A 12 V battery pack plugs into a hand tool and meets three of these contacts: plus, minus and temperature sensor. Heights are from the underside of the plastic block that carries them, positive toward the pack.

- Pack: its end face stops at 5 mm. Each slot in it is 7 mm wide and 9 mm deep, and the spring clips inside take a contact 1 mm thick. The contacts stand face to face, 9 mm apart.
- Block: 3 mm thick, moulded round the contacts. They must not shift in it when the pack is pushed in or pulled out.
- Lead: up to 1.5 mm² of stranded copper, hooked in and soldered by hand below the block.
- Current: 17 A at peak.
- Room: a circuit board's edge lies 10 mm below the datum.
- The pack is changed often, in fine wood dust, and the surface must not tarnish.
- 150,000 a year.

At 150,000 a year a flat contact is best stamped, here from 1 mm brass strip to suit the pack's clips. Brass C260 conducts well enough and is harder than copper, so the clips wear it less. Tin plating keeps it from tarnishing and takes solder.

The blade is 6 mm wide in the 7 mm slot and ends at 13 mm. It therefore enters the pack by 8 mm and stops 1 mm short of the slot's floor. Its tip has 2 mm corners, which lead it into the slot's width only. The clips open across the thickness, and there the edges of a square tip would scrape them at each change of pack. Both faces therefore have a bevel at the tip, 0.3 mm deep and 1 mm long, coined in the stamping tool. The blade meets the clips with an end 0.4 mm thick, and 7 mm of its full thickness still enters the pack.

A 2 mm hole at 1.5 mm lies in the middle of the block. Plastic fills it and holds the blade both ways. Below the block the blade widens to 8 mm, and these shoulders bear on the underside when the pack is pulled off.

The weakest section is at that hole: 17/((6 − 2) x 1) = 4.3 A/mm², which is modest for short peaks. A second 2 mm hole, 2.5 mm below the block, is the eye for the lead. The foot ends at 5 mm, well clear of the board.

The model, in build123d:

```python
"""Contact blade."""

from build123d import *

BLOCK = (12, 44, 3)
BLADE = (6, 1)
BLADE_EYE, BLADE_ANCHOR, BLADE_EYE_D = (0, -2.5), (0, BLOCK[2] / 2), 2
BLADE_BEVEL = (0.3, 1)  # depth and length, coined on both faces of the tip


def rounded(corners):
    with BuildSketch(mode=Mode.PRIVATE) as s:
        Polygon(*[c[:2] for c in corners], align=None)
        for x, y, r in corners:
            if r:
                fillet(s.vertices().sort_by_distance((x, y, 0))[0], r)
    return s.sketch


def blade_outline():
    w = BLADE[0] / 2
    return [(-w, 13, 2), (-w, 0, 0), (-w - 1, 0, 0), (-w - 1, -5, 1), (w + 1, -5, 1), (w + 1, 0, 0), (w, 0, 0), (w, 13, 2)]


with BuildPart() as p:
    add(rounded(blade_outline()))
    extrude(amount=BLADE[1])
    t, (depth, length) = BLADE[1], BLADE_BEVEL
    start, end = 13 - length, 13 + length / 2  # the cuts run on past the tip
    with BuildSketch(Plane.YZ.offset(-BLADE[0] / 2)):
        Polygon((start, 0), (end, 0), (end, 1.5 * depth), align=None)
        Polygon((start, t), (end, t - 1.5 * depth), (end, t), align=None)
    extrude(amount=BLADE[0], mode=Mode.SUBTRACT)
    with Locations(BLADE_EYE, BLADE_ANCHOR):
        Hole(BLADE_EYE_D / 2)

result = p.part
```
